Two gear motors lie side by side in a sewer crawler's dry hull, each turning a bevel pinion; this part must carry both pinions so that the gearheads give only torque, at up to 22.5 N·m each. From the motor plate's rear face, midway between the motors, the axes lie 22.5 mm to each side, and each pinion's shank runs in two 20 x 37 x 9 bearings, 3 to 12 and 21 to 30 mm behind that face. The plate offers 5.03 mm dowel holes 37 mm out and 30 down, and M5 threads 20 out and 29 down, and on the centre line 19 up. The hull's floor is 38 mm below the axes and its walls stand 90 apart, with 5.5 mm holes 15 mm behind the face, 28 down and 21 up. A tray with 4.5 mm holes, also 15 mm behind the face and 10 mm either side of centre, rests 27 mm up, and supply wires need a 14 mm way 26 mm down. We need 40 a year.

The tooth force acts 12 mm beyond the nearer bearing. At 22.5 N·m on a mean radius of 12.8 mm it is 1.76 kN, so that bearing takes 1.76 × 30/18 = 2.9 kN. Spread over a 37 x 9 seat that is only 9 MPa, so 6061 aluminium will do, left bare in the dry hull.

I mill one block 30 mm thick for both pinions. Each axis has a 37 mm seat from either face and a 33 mm bore between, whose 9 mm land forms both shoulders. The front seat is 12 mm deep, which leaves 3 mm for the shank's circlip. Two press-fit dowels line the block up with the motors, and three M5 screws sit in counterbores from the rear. Threads in the sides and the top take the hull's and the tray's screws at mid-thickness. The block is 89.92 mm wide, so it slides down between the walls.

CAD program (build123d, mm):

```python
"""Pinion block. Carries each bevel pinion in two bearings, so that the gearheads only give torque"""

from functools import cache
from build123d import *

PLAY = 0.04
LEAD_IN = 0.5
SEAT_GRIP = 0.02
PITCH = {3: 0.5, 4: 0.7, 5: 0.8, 6: 1, 8: 1.25, 10: 1, 12: 1.25, 14: 1.5, 16: 1.5, 18: 1.5, 20: 1.5, 26: 1.5, 36: 1, 56: 2}
CLEAR = {3: 3.4, 4: 4.5, 5: 5.5, 6: 6.6, 8: 9, 12: 13}
SINK = {3: 6.5, 4: 8, 5: 10, 6: 11, 8: 15, 12: 19}
DOWEL, DOWEL_DEPTH = 5, 6
ROOM_Y = 45
ROOM_FLOOR = -38
SHANK_BEARINGS = (33, 51)
DRIVE_X, DRIVE_Y, MOUNT_T, MOUNT_TOP, BLOCK_T = -113, 22.5, 10, 27, 30
MOUNT_SCREW_Z, SUPPLY_WAY = (-28, 21), (0, -26)
BLOCK_SCREWS, BLOCK_DOWELS = [(-20, -29), (20, -29), (0, 19)], [(-37, -30), (37, -30)]
BEARING_6904 = (20, 37, 9)
BLOCK_X = DRIVE_X - MOUNT_T - BLOCK_T / 2
TRAY_SCREWS = [(BLOCK_X, s * 10) for s in (-1, 1)]
SIDES = (-1, 1)  # left, right, seen from the rear
FLIP = Rot(180, 0, 0)


def up(z):
    return Pos(0, 0, z)


def on_top(points, z):
    return [Pos(x, y, z) for x, y in points]


def below(points, z):
    return [Pos(x, y, z) * FLIP for x, y in points]


def radial(r, angle, z):
    return Rot(0, 0, angle) * Pos(r, 0, z) * Rot(0, 90, 0)


DRIVE_AXES = [(s * DRIVE_Y, 0) for s in SIDES]


def section_of(*points):
    """Half section of a round piece, from (diameter, z) pairs."""
    with BuildSketch(Plane.XZ) as half:
        with BuildLine():
            Polyline(*[(d / 2, z) for d, z in points], close=True)
        make_face()
    return half.sketch


def outline(points, r):
    """A polygon with rounded corners; r is one radius, or one for each corner."""
    with BuildSketch() as flat:
        with BuildLine():
            Polyline(*points, close=True)
        make_face()
        for point, radius in zip(points, r if isinstance(r, tuple) else [r] * len(points)):
            if radius:
                fillet(flat.vertices().sort_by_distance((*point, 0))[0], radius)
    return flat.sketch


def oblong(x0, x1, y0, y1, r):
    return outline([(x0, y0), (x1, y0), (x1, y1), (x0, y1)], r)


@cache
def round_piece(*points):
    with BuildPart() as piece:
        revolve(section_of(*points), Axis.Z)
    return piece.part


def cut_round(places, *points):
    tool = round_piece(*points)
    with Locations(*places):
        add(tool, mode=Mode.SUBTRACT)


def drilled(places, d, depth, above=0):
    cut_round(places, (0, above), (d, above), (d, -depth), (0, -depth))


def seat(places, d, depth):
    """A bore with a lead-in."""
    cut_round(places, (0, 0), (d + 2 * LEAD_IN, 0), (d, -LEAD_IN), (d, -depth), (0, -depth))


def tapped(places, d, depth, above=0):
    """A blind thread, with its tap drill three pitches deeper, but 3 mm at most."""
    core, end = round(d - PITCH[d] + 0.01, 1), depth + min(3 * PITCH[d], 3)
    cut_round(places, (0, above), (d, above), (d, -depth), (core, -depth), (core, -end), (0, -end - 0.18 * core))


def counterbored(places, d, sunk, depth):
    cut_round(places, (0, 0), (SINK[d], 0), (SINK[d], -sunk), (CLEAR[d], -sunk), (CLEAR[d], -depth), (0, -depth))


def pad(place, shape, height):
    extrude(place * shape, height, dir=Plane(place).z_dir)


def bulkhead_outline():
    return oblong(PLAY - ROOM_Y, ROOM_Y - PLAY, ROOM_FLOOR, MOUNT_TOP, 1)


_, outer, width = BEARING_6904
with BuildPart() as block:
    pad(up(0), bulkhead_outline(), BLOCK_T)
    seat(on_top(DRIVE_AXES, BLOCK_T), outer, width)
    seat(below(DRIVE_AXES, 0), outer, BLOCK_T - SHANK_BEARINGS[1] + SHANK_BEARINGS[0])
    drilled(on_top(DRIVE_AXES, BLOCK_T), 33, BLOCK_T)
    drilled(on_top([SUPPLY_WAY], BLOCK_T), 14, BLOCK_T)
    counterbored(on_top(BLOCK_SCREWS, BLOCK_T), 5, 9, BLOCK_T)
    seat(below(BLOCK_DOWELS, 0), DOWEL - SEAT_GRIP, DOWEL_DEPTH + 1)
    tapped([Pos(0, z) * radial(ROOM_Y - PLAY, a, BLOCK_T / 2) for z in MOUNT_SCREW_Z for a in (0, 180)], 5, 10)
    tapped([Pos(y, 0) * radial(MOUNT_TOP, 90, BLOCK_T / 2) for _, y in TRAY_SCREWS], 4, 7.5)

result = block.part
```
